Fixed guide tube of a twist-up lipstick. Heights are from its foot.

- Core: a 17.02 mm bore at 12.3 mm up, tapering 0.6° a side downward; the foot is pressed in.
- Base: 9 mm gaps, left and right, key it at 12.3 mm against 0.3 N·m. A collar holds it down from 13.3 mm.
- Cup: 13.9 mm across, slides 31 mm without turning. Two opposed 3 mm lugs, 16.7 mm over their tips, have their axis at 20.3 to 51.3 mm.
- Spiral: drives the lugs, 31 mm a turn. Bore 15.9 mm (15.97 at the ends), 38.2 mm long, foot at 16.7 mm; it mustn't lift off.
- Sleeve: turns with the spiral. Bore 17.5 mm, from 14 mm up to a rim at 56.5 mm.
- The cup stays set under 3 N for a year; turning drag 15 to 45 mN·m.
- 2,000,000 a year.

It must slide, snap and spring, so it is moulded in acetal. The tube is 14.05 mm inside with a 0.85 mm wall. Two 3.3 mm slots, open at the rim, let the cup drop in. They also split the top into halves that spring inward, so the spiral snaps over a 16.8 mm lip and keeps 0.2 mm of float.

A pocket 20° round from each end of each slot stops the lugs. It opens by 12° toward the slot so that they don't wedge. Two 8.9 mm ears take the torque.

Three newtons turn the spiral back with up to 3 × 31 / 2π = 14.8 mN·m. Two tabs, 11 × 9 mm, therefore press four pads into the sleeve, 0.8 mm tight across. At an estimated 4.6 N each and friction of 0.2, the drag is 32 mN·m. Holes of 2.5 mm ease the tabs' roots. Creep will lower the drag, perhaps below 15, and needs a test.

The model, in CadQuery:

```python
"""Inner body. A slotted tube. The spiral snaps over its lip and runs on its foot; its ears are keyed in the base and held down by the collar. Drawn a quarter turn from its place: the ears, left and right in the lipstick, lie along Y here."""

import math
import cadquery as cq

CASE_W = 22
BOW_CENTRE = 39  # from the axis to the centre of the arc that ends each ear
PLAY = 0.2
SLIP = 0.1
RUN = 0.15  # between cup, inner body and spiral, at the waist of each bore
DRAFT, BORE_DRAFT = 0.6, 0.1  # degrees; the second is for the polished cores of the bores
BASE_H = 20.5
BASE_FLOOR = 7
SPIGOT_W = 19.8
NOTCH_W = 9
CORE_FLOOR = 1.2
SLEEVE_D = 18
SLEEVE_TOP = 65
SLEEVE_T = 0.25
CUP_D = 13.9
CUP_PROUD = 3
CUP_H = 18
LUG_D = 3
LUG_Z = 9.5
STROKE = 31
INNER_SUNK, LIP_D = 0.5, 16.8  # its lip lies under the sleeve's rim
INNER_WALL, LIP_H, LIP_LAND, SLOT_PLAY = 0.85, 1.2, 0.4, 0.3
LOCK_TURN, POCKET_PLAY, POCKET_SLOPE = 20, 0.3, 12  # degrees into a pocket; its room beyond the slot's; its opening
FOOT_D, FOOT_BORE, EAR_T = 17.1, 15, 1
TAB_W, TAB_H, SLIT, SLIT_END_D = 11, 9, 0.8, 2.5  # two friction tabs, on a ring deep enough to hold their roots
PAD_W, PAD_H, PAD_LEAD_IN = 1.5, 0.6, 1
PAD_SQUEEZE = 0.8  # across the sleeve's bore: an estimated 32 mN m of drag when new, less once the tabs have relaxed
SPIRAL_Z = 24.9
TAPER, BORE_TAPER = math.tan(math.radians(DRAFT)), math.tan(math.radians(BORE_DRAFT))
SLEEVE_BORE = SLEEVE_D - 2 * SLEEVE_T
INNER_BORE = CUP_D + RUN
INNER_D = INNER_BORE + 2 * INNER_WALL
INNER_Z = BASE_FLOOR + CORE_FLOOR
INNER_H = SLEEVE_TOP - INNER_SUNK - INNER_Z
FOOT_H, EAR_Z = SPIRAL_Z - INNER_Z, BASE_H - INNER_Z
TAB_TOP = FOOT_H - SLIT
CUP_Z = SLEEVE_TOP + CUP_PROUD - CUP_H
LUG_TOP = CUP_Z + LUG_Z
SLOT_W = LUG_D + SLOT_PLAY
POCKET_W = SLOT_W + 2 * POCKET_PLAY


def turned(*profile):
    """A round block through (diameter, height) points, from the bottom up."""
    points = [(0, profile[0][1]), *[(d / 2, z) for d, z in profile], (0, profile[-1][1])]
    return cq.Workplane("XZ").polyline(points).close().revolve(360, (0, 0, 0), (0, 1, 0))


def waisted(diameter, bottom, top):
    """The profile of a running bore: narrowest at its middle, where two cores meet."""
    mouth = diameter + BORE_TAPER * (top - bottom)
    return (mouth, bottom), (diameter, (bottom + top) / 2), (mouth, top)


def guide_slot():
    """A slot toward +X, open at the rim, with a locking pocket at each end of the stroke. The pockets open toward the slot, so that no lug wedges."""
    top = LUG_TOP - INNER_Z
    bottom = top - STROKE
    reach, r = INNER_D / 2 * math.sin(math.radians(LOCK_TURN)), POCKET_W / 2
    wide = r + reach * math.tan(math.radians(POCKET_SLOPE))
    slot = (
        cq.Workplane("YZ")
        .center(0, bottom + INNER_H / 2)
        .slot2D(INNER_H + SLOT_W, SLOT_W, 90)
        .extrude(INNER_D)
    )
    for way, height in ((-1, top), (1, bottom + POCKET_PLAY)):
        pocket = (
            cq.Workplane("YZ", origin=(0, 0, height))
            .moveTo(0, -way * r)
            .threePointArc((way * r, 0), (0, way * r))
            .lineTo(-way * reach, way * wide)
            .lineTo(-way * reach, -way * r)
            .close()
            .extrude(INNER_D)
        )
        slot = slot.union(pocket.rotate((0, 0, 0), (0, 0, 1), way * LOCK_TURN))
    return slot


def inner_bore():
    """Wider in the foot, where the tabs spring inward."""
    return turned((FOOT_BORE + 2 * BORE_TAPER * TAB_TOP, 0), (FOOT_BORE, TAB_TOP), *waisted(INNER_BORE, FOOT_H, INNER_H))


def friction_pads():
    """One at each corner of the tabs, drawn free; they rub in the sleeve and keep the bullet where it is set."""
    crest, land = SLEEVE_BORE + PAD_SQUEEZE, TAB_TOP - PAD_LEAD_IN
    ring = turned((FOOT_D - PLAY, land - 2 * PAD_H), (crest, land - PAD_H), (crest, land), (FOOT_D - PLAY, TAB_TOP))
    strips = cq.Workplane("XY").rarray(1, TAB_W - PAD_W, 1, 2).rect(CASE_W, PAD_W).extrude(FOOT_H)
    return ring.intersect(strips)


def tab_slits():
    """Round a tab's sides and top, right through the foot."""
    root = (0, 0, TAB_TOP - TAB_H)
    across = (True, True, False)
    tab = cq.Workplane("XY", origin=root).box(2 * CASE_W, TAB_W, TAB_H, centered=across)
    ends = (  # round ends ease the roots
        cq.Workplane("YZ", origin=root)
        .rarray(TAB_W + SLIT, 1, 2, 1)
        .circle(SLIT_END_D / 2)
        .extrude(CASE_W, both=True)
    )
    return (
        cq.Workplane("XY", origin=root)
        .box(2 * CASE_W, TAB_W + 2 * SLIT, TAB_H + SLIT, centered=across)
        .cut(tab)
        .union(ends)
    )


lip = INNER_H - LIP_H
ear_x = (NOTCH_W - SLIP) / 2
ear_y = math.sqrt((BOW_CENTRE + SPIGOT_W / 2) ** 2 - ear_x**2) - BOW_CENTRE

inner = (
    cq.Workplane("XY", origin=(0, 0, EAR_Z))  # ears
    .moveTo(-ear_x, -ear_y)
    .threePointArc((0, -SPIGOT_W / 2), (ear_x, -ear_y))
    .lineTo(ear_x, ear_y)
    .threePointArc((0, SPIGOT_W / 2), (-ear_x, ear_y))
    .close()
    .extrude(EAR_T)
    .union(turned((FOOT_D - 2 * TAPER * EAR_Z, 0), (FOOT_D, EAR_Z), (FOOT_D, FOOT_H)))
    .union(turned((INNER_D, FOOT_H), (INNER_D, lip), (LIP_D, lip), (LIP_D, lip + LIP_LAND), (INNER_D, INNER_H)))
    .union(friction_pads())
    .cut(inner_bore())
)
slot = guide_slot()
inner = inner.cut(slot).cut(slot.rotate((0, 0, 0), (0, 0, 1), 180))
inner = inner.cut(tab_slits())  # slits free the tabs

result = inner
```
